Design the outer shell of a window robot; it carries the hand grip and lets 4 l/s of air out. Datum: glass z 0, robot centre, +Y the button end, mm.

Frame: seat z 27, lip 229.5 square.
Chassis towers: (±106, ±73), top z 44.
Grip floor: top z 47, fixings (±45, −48/57), ridge 49 wide to z 60.2.
Button board: top z 54, fixings (±15.6, 46/74).
Button surround: 21.5 square at (0, 54.5); lamps Ø5 at (0/±10, 82.5).
Tank lugs, z 50.5: (−63, 96), (55, 96), (−43, −65), (56, −65), (−43, −92).
Necks 25.6 x 12.8 at (20, 97.4), (35, −64.6), under 37.5 x 20.5 plugs, each with a tab 10.5 wide that reaches 27 from its middle toward +X; windows 32.5 x 6 at (−21, 98), (−18, −65). Round both, foam gaskets 2 thick lie on the tank lids, z 52.3, to be pressed to 1.4.
Nozzles: soft grommets, Ø13.6 where they seal in the shell, x −28, z 39.5, both ends.
Socket and rope eye: Ø8 at (25.5, −97), (45, −97), z 46.
Grip pull: 95 N off the glass. 60,000 a year.

Nearly every neighbour hangs from this shell, so I mould it in ABS with all bosses inside and no visible screws. The wall is 2 mm.

The grip is a bridge 59 mm wide between two open-bottomed pockets, which the grip floor closes. Lips at its edges reach down to z 60.5, and fingertips hook under them beside the narrower ridge. Five ribs stiffen the bridge. The 95 N leaves through four tower bosses, 24 N each.

The top slopes from its crown toward both ends. Plug seats are sunk 2 mm into the slopes, with a dimple 3 mm deep for lifting the tab. Collars round necks and windows reach down toward the tanks, so seals can close there.

Socket and rope eye share a recess open to the end wall, which lets lead and rope leave. Air leaves by three slots in each side chamfer. Everything pulls upward except the two nozzle holes with their snouts, which need a slide each.

The model, in CadQuery:

```python
"""Top cover."""

import cadquery as cq
from math import cos, radians, tan

SIZE, TOP = 248, 65
WALL, THIN, RIB, DRAFT, CORE_DRAFT = 2, 1.8, 1.2, 1, 0.7
ENDS = FRONT, REAR = 1, -1  # the button end and the power end
QUARTERS = ((1, 1), (-1, 1), (-1, -1), (1, -1))
BOSS = 6.4
PILOT = 2.3
SMALL_BOSS = 5
SMALL_PILOT = 1.75
LEAD_IN, FOAM_T, FOAM_SQUEEZE = 0.3, 2, 0.6
COVER_HALF, COVER_R, SEAM_Z = 117, 18, 27
SHOULDER_HALF, SHOULDER_Z = 116.6, 49
BROW_HALF, BROW_Z = 111, 57
CROWN_X, CROWN_Y, CROWN_R = 70, {FRONT: 70.5, REAR: -51}, 12
EDGE_BLEND, CROWN_BLEND, RIM_BLEND = 2, 10, 1.2
BRIDGE_HALF, BRIDGE_DRAFT, LIP_Z = 29.5, 3, 60.5
POCKET_Y, POCKET_LENGTH, POCKET_Z = 4.5, 91, 47
POCKET_ROWS = ((53, 1, 7, POCKET_Z), (57, 0.6, 8, 55), (68, 0, 12, TOP))  # reach in X, lean of the ends, corner radius, height
RECESS_X, RECESS_Y, RECESS_Z, RECESS_HALF, RECESS_R = 35, -87.5, 46, 26, 10
RECESS_FLARE, RECESS_LEAN = 43, 32
SOCKET_AT = (25.5, -97)
SOCKET_D = 8
ANCHOR_AT = (45, -97)
VENT_LENGTH, VENT_PITCH, VENT_X, VENT_WIDTH, VENT_Z = 23.5, 25, 112.8, 2.4, 46
FILL_AT = {FRONT: (20, 98), REAR: (35, -65)}
PLUG_LENGTH = 37.5
PLUG_WIDTH = 20.5
PLUG_SEAT = 2
TAB_REACH, TAB_WIDTH = 27, 10.5
DIMPLE_X, DIMPLE_WIDTH, DIMPLE_DEPTH = 26.5, 11.5, 3
WINDOW_X, WINDOW_LENGTH, WINDOW_WIDTH = {FRONT: -21, REAR: -18}, 32.5, 6
BUTTON_Y = 54.5
RING_SIDE = 21.5
RING_R = 4
LENS_AT, LENS_D, LENS_SEAT = [(x, 82.5) for x in (-10, 0, 10)], 5, 59.8
NOZZLE_X, NOZZLE_Z, NOZZLE_D, NOZZLE_REACH, SNOUT_D, SNOUT_HEIGHT = -28, 39.5, 13, 118.6, 18, 1.6
TOWER_AT = [(106 * i, 73 * j) for i, j in QUARTERS]
TOWER_Z = 44
FLOOR_SCREWS = [(45 * i, POCKET_Y + 52.5 * j) for i, j in QUARTERS]
TANK_TOP = 50.5
TANK_FACE = 104.6
TANK_SCREWS = {FRONT: [(-63, 96), (55, 96)], REAR: [(-43, -65), (56, -65), (-43, -92)]}
NECK_LENGTH = 22
NECK_WIDTH = 9.2
BEAD_DEPTH = 3
LID_TOP = TANK_TOP + THIN
NOZZLE_BORE = NOZZLE_D + 0.4
BOARD_T = 1.6
PANEL_Z = 52.4
PANEL_TOP = PANEL_Z + BOARD_T
PANEL_SCREWS = [(15.6 * i, 60 + 14 * j) for i, j in QUARTERS]
ANCHOR_SPIGOT = 8
SPRAYS = {end: cq.Plane((NOZZLE_X, end * TANK_FACE, NOZZLE_Z), (-end, 0, 0), (0, end, 0)) for end in ENDS}


def drafted(plan, grow, z0, z1, angle=DRAFT):
    """A plan, grown, from z0 up to z1; its walls lean outward toward z1 by the draft angle."""
    low = plan(grow).moved(cq.Location((0, 0, z0)))
    high = plan(grow + (z1 - z0) * tan(radians(angle))).moved(cq.Location((0, 0, z1)))
    return cq.Workplane().placeSketch(low, high).loft(ruled=True)


def turned(points):
    """A profile in X and Z, turned about the Z axis."""
    return cq.Workplane("XZ").polyline(points).close().revolve(360, (0, 0, 0), (0, 1, 0))


def post(d, z0, z1, angle=0.6):
    """A round boss or core pin of diameter d at z0, which narrows toward z1."""
    return turned([(0, z0), (d / 2, z0), (d / 2 - abs(z1 - z0) * tan(radians(angle)), z1), (0, z1)])


def pilot_hole(d, mouth, floor):
    """A drafted hole for a tapping screw, of diameter d half way down, with a lead-in at its mouth."""
    lean = (floor - mouth) * tan(radians(CORE_DRAFT))
    wide, narrow = (d + lean) / 2, (d - lean) / 2
    return turned([(0, mouth), (wide + LEAD_IN, mouth), (wide, mouth + LEAD_IN), (narrow, floor), (0, floor)])


def patch(x0, x1, y0, y1, r=0, grow=0):
    """A rectangle with rounded corners, grown on all sides."""
    plan = cq.Sketch().rect(x1 - x0 + 2 * grow, y1 - y0 + 2 * grow)
    if r:
        plan = plan.vertices().fillet(r + grow).reset()
    return plan.moved(cq.Location(((x0 + x1) / 2, (y0 + y1) / 2, 0)))


def stadium(length, width):
    return cq.Sketch().slot(length - width, width)


def stepped(rows):
    """A body ruled through rounded rectangles: half width, half length, corner radius, height, middle in Y."""
    sections = [patch(-half_x, half_x, y - half_y, y + half_y, r).moved(cq.Location((0, 0, z)))
                for half_x, half_y, r, z, y in rows]
    return cq.Workplane().placeSketch(*sections).loft(ruled=True)


def level(half, z):
    """A row of the housing whose corners are concentric with the cover's."""
    return half, half, COVER_R - COVER_HALF + half, z, 0


def slope(end, x, y):
    """The plane of the cover's slope at that end, with its origin over x, y."""
    fall = (TOP - BROW_Z) / (BROW_HALF - abs(CROWN_Y[end]))
    return cq.Plane((x, y, TOP - fall * abs(y - CROWN_Y[end])), (1, 0, 0), (0, end * fall, 1))


def sunk(plane, start, depth, *plans):
    """Outlines on a slope, sunk along the mould's pull from start to depth under it."""
    place = cq.Location((0, 0, -start)) * cq.Location(plane)
    return cq.Workplane().newObject([cq.Solid.extrudeLinear(face, cq.Vector(0, 0, start - depth))
                                     for plan in plans for face in plan.moved(place)])


def cover_body(inside=False):
    crown_half, crown_y = (CROWN_Y[FRONT] - CROWN_Y[REAR]) / 2, (CROWN_Y[FRONT] + CROWN_Y[REAR]) / 2
    if inside:
        return stepped([level(COVER_HALF - WALL, SEAM_Z), level(SHOULDER_HALF - WALL, SHOULDER_Z - 0.3 * WALL),
                        level(BROW_HALF - 0.6 * WALL, BROW_Z - 0.9 * WALL), (CROWN_X, crown_half, CROWN_R, TOP - WALL, crown_y)])
    body = stepped([level(COVER_HALF, SEAM_Z), level(SHOULDER_HALF, SHOULDER_Z), level(BROW_HALF, BROW_Z), (CROWN_X, crown_half, CROWN_R, TOP, crown_y)])
    for z, blend in ((TOP, CROWN_BLEND), (BROW_Z, EDGE_BLEND), (SHOULDER_Z, EDGE_BLEND)):
        body = body.edges().filter(lambda e: abs(e.startPoint().z - z) + abs(e.endPoint().z - z) < 0.01).fillet(blend)
    return body


def finger_pockets(grow=0):
    """The two pockets beside the bridge; with grow, the outside of their walls."""
    foot = BRIDGE_HALF + (TOP - POCKET_Z) * tan(radians(BRIDGE_DRAFT))
    bridge = (cq.Workplane("XZ")
              .polyline([(-foot, POCKET_Z), (foot, POCKET_Z), (BRIDGE_HALF, TOP), (-BRIDGE_HALF, TOP)]).close()
              .extrude(SIZE, both=True))
    return stepped([(x + 1.2 * grow, POCKET_LENGTH / 2 - lean + grow, r + grow, z, POCKET_Y) for x, lean, r, z in POCKET_ROWS]).cut(bridge)


def power_recess(grow=0):
    """The recess for lead and rope, with its own chamfer at the edge; with grow, the outside of its walls."""
    low, lean, flare = SEAM_Z + WALL, tan(radians(RECESS_LEAN)), tan(radians(RECESS_FLARE))
    steep = (BROW_Z - SHOULDER_Z) / (SHOULDER_HALF - BROW_HALF)
    sections = []
    for z in (RECESS_Z - 12, TOP + 1):
        out = (z - RECESS_Z) * lean + grow / cos(radians(RECESS_LEAN))
        half, back = RECESS_HALF + out * tan(radians(45 - RECESS_FLARE / 2)), RECESS_Y + out
        mouth = half + (back + SIZE / 2) * flare
        plan = (cq.Sketch()
                .polygon([(half, back), (-half, back), (-mouth, -SIZE / 2), (mouth, -SIZE / 2), (half, back)])
                .vertices(">Y").fillet(RECESS_R + out).reset())
        sections.append(plan.moved(cq.Location((RECESS_X, 0, z))))
    edge_y, floor = -BROW_HALF + 0.5 * grow, RECESS_Z - grow
    ground = (cq.Workplane("YZ")
              .polyline([(0, floor), (edge_y, floor), (edge_y - (floor - low) / steep, low), (0, low)]).close()
              .extrude(SIZE, both=True))
    return cq.Workplane().placeSketch(*sections).loft(ruled=True).cut(ground)


def plug_plans(grow=0):
    """The outlines of a fill plug and of its tab."""
    return (stadium(PLUG_LENGTH + 2 * grow, PLUG_WIDTH + 2 * grow),
            patch(0, TAB_REACH, -TAB_WIDTH / 2, TAB_WIDTH / 2, 2, grow))


def dimple_plan(grow=0):
    return patch(DIMPLE_X - DIMPLE_WIDTH / 2, DIMPLE_X + DIMPLE_WIDTH / 2, -PLUG_WIDTH / 2, PLUG_WIDTH / 2, 2.5, grow)


def window_plan(grow=0):
    return patch(-WINDOW_LENGTH / 2, WINDOW_LENGTH / 2, -WINDOW_WIDTH / 2, WINDOW_WIDTH / 2, 2.2, grow)


def neck_plan(grow=0):
    return stadium(NECK_LENGTH + 2 * grow, NECK_WIDTH + 2 * grow)


def neck_at(end):
    """The upright fill neck stands round the bead of the leaning plug."""
    bead = slope(end, *FILL_AT[end]).toWorldCoords((0, 0, -BEAD_DEPTH))
    return bead.x, bead.y


def window_at(end):
    return WINDOW_X[end], FILL_AT[end][1]


def tank_holes(grow=0, angle=0.6):
    """The holes for fill necks and level windows; with grow, the collars round them that press on the gaskets."""
    holes = cq.Workplane()
    for end in ENDS:
        for (x, y), plan, gap in ((neck_at(end), neck_plan, THIN + 0.3), (window_at(end), window_plan, 0.2)):
            holes.add(drafted(plan, gap + grow, LID_TOP + FOAM_T - FOAM_SQUEEZE, TOP, angle).translate((x, y, 0)))
    return holes


def lens_rods(d):
    return cq.Workplane(origin=(0, 0, LENS_SEAT)).pushPoints(LENS_AT).circle(d / 2).extrude(TOP - LENS_SEAT)


def cover_room():
    """The room under the cover, less the walls of its pockets and seats."""
    room = cover_body(inside=True).cut(finger_pockets(WALL)).cut(power_recess(WALL))
    for end, (x, y) in FILL_AT.items():
        room = room.cut(sunk(slope(end, x, y), 1, PLUG_SEAT + THIN, *plug_plans(THIN)))
        room = room.cut(sunk(slope(end, x, y), 1, DIMPLE_DEPTH + THIN, dimple_plan(THIN - 0.2)))
    return room.cut(tank_holes(1.5, DRAFT)).cut(lens_rods(LENS_D + 3))


def cover_bosses():
    """Each boss under the cover: place, height of its end, height of its hole's floor, diameter, pilot hole."""
    return ([(p, TOWER_Z, BROW_Z - 1, BOSS, PILOT) for p in TOWER_AT]
            + [(p, POCKET_Z, TOP - WALL, BOSS, PILOT) for p in FLOOR_SCREWS]
            + [(p, PANEL_TOP, TOP - WALL - 0.5, SMALL_BOSS, SMALL_PILOT) for p in PANEL_SCREWS]
            + [(p, TANK_TOP, slope(end, *p).origin.z - WALL - (DIMPLE_DEPTH - 0.2) * (end == REAR and p[0] > 0), SMALL_BOSS, SMALL_PILOT) for end in ENDS for p in TANK_SCREWS[end]])


def snout(end):
    wall = SHOULDER_HALF - TANK_FACE
    return post(SNOUT_D, wall, wall + SNOUT_HEIGHT + 0.2, 40).val().moved(cq.Location(SPRAYS[end]))


def on_skin(edge, skin):
    """Whether the middle of an edge lies on a skin."""
    return cq.Vertex.makeVertex(*edge.positionAt(0.5).toTuple()).distance(skin) < 0.01


body = cover_body()
cover = body

# Power recess and finger pockets, with blended rims
for hollow in (power_recess(), finger_pockets()):
    skins = [cq.Compound.makeCompound(part.shells().vals()) for part in (hollow, body)]
    cover = cover.cut(hollow)
    cover = cover.edges().filter(lambda e: all(on_skin(e, skin) for skin in skins)).fillet(RIM_BLEND)
cover = cover.cut(cover_room())

# Bridge lips and nozzle snouts
lip_x = BRIDGE_HALF + (1 - WALL) / 2
lips = (cq.Workplane(origin=(0, POCKET_Y, LIP_Z))
        .pushPoints([(-lip_x, 0), (lip_x, 0)])
        .rect(WALL + 1, POCKET_LENGTH + 2)
        .extrude(TOP - WALL + 0.5 - LIP_Z)
        .cut(finger_pockets()))
cover = cover.union(lips)
for end in ENDS:
    cover = cover.union(cq.Workplane(obj=snout(end)))

# Ribs under the bridge, and screw bosses
ribs = cq.Workplane()
for x in (-21, -9, 0, 9, 21):
    y0 = -POCKET_LENGTH / 2 - 3
    y1 = POCKET_LENGTH / 2 + 11 if abs(x) > RING_SIDE - 1 else BUTTON_Y - RING_SIDE / 2 - 2.2
    ribs.add(cq.Workplane(origin=(x - RIB / 2, y0, LIP_Z)).box(RIB, y1 - y0, TOP - 1 - LIP_Z, centered=False))
cover = cover.union(ribs)
bosses, pilots = cq.Workplane(), cq.Workplane()
for (x, y), end_z, floor, d, pilot in cover_bosses():
    bosses.add(post(d, end_z, floor + 0.6, -0.6).translate((x, y, 0)))
    pilots.add(pilot_hole(pilot, end_z, floor).translate((x, y, 0)))
cover = cover.union(bosses).cut(pilots)

# Plug seats with finger dimples, holes for the fill necks, and level windows
for end in ENDS:
    cover = cover.cut(sunk(slope(end, *FILL_AT[end]), -1, PLUG_SEAT, *plug_plans(0.25)))
    cover = cover.cut(sunk(slope(end, *FILL_AT[end]), -1, DIMPLE_DEPTH, dimple_plan()))
cover = cover.cut(tank_holes())

# Button, and countersunk indicators
button = (cq.Workplane(origin=(0, BUTTON_Y, TOP - WALL))
          .rect(RING_SIDE + 0.2, RING_SIDE + 0.2)
          .extrude(WALL)
          .edges("|Z").fillet(RING_R + 0.1))
cover = cover.cut(button).cut(lens_rods(LENS_D + 0.2))
for place in LENS_AT:
    sink = post(LENS_D + 3, 0.5, -1.2, 45).val().moved(cq.Location(slope(FRONT, *place)))
    cover = cover.cut(cq.Workplane(obj=sink))

# Socket, rope anchor and nozzles
for (x, y), d in ((SOCKET_AT, SOCKET_D), (ANCHOR_AT, ANCHOR_SPIGOT)):
    cover = cover.cut(cq.Workplane(origin=(x, y, RECESS_Z - WALL)).circle((d + 0.3) / 2).extrude(WALL))
for spray in SPRAYS.values():
    start = COVER_HALF - TANK_FACE - 2 * WALL
    cover = cover.cut(cq.Workplane(spray).workplane(offset=start).circle(NOZZLE_BORE / 2).extrude(NOZZLE_REACH - TANK_FACE - start))

# Three vents in each side chamfer: a notch, and a slot through its floor
for reach, grow, z in ((SIZE / 2, 0, SHOULDER_Z + 0.3), (VENT_X + VENT_WIDTH, -0.1, VENT_Z)):
    vent = drafted(lambda g: patch(VENT_X, reach, -VENT_LENGTH / 2, VENT_LENGTH / 2, grow=g), grow, z, BROW_Z)
    vents = cq.Workplane()
    for turn in (0, 180):
        for y in (-VENT_PITCH, 0, VENT_PITCH):
            vents.add(vent.translate((0, y, 0)).rotate((0, 0, 0), (0, 0, 1), turn))
    cover = cover.cut(vents)

result = cover
```
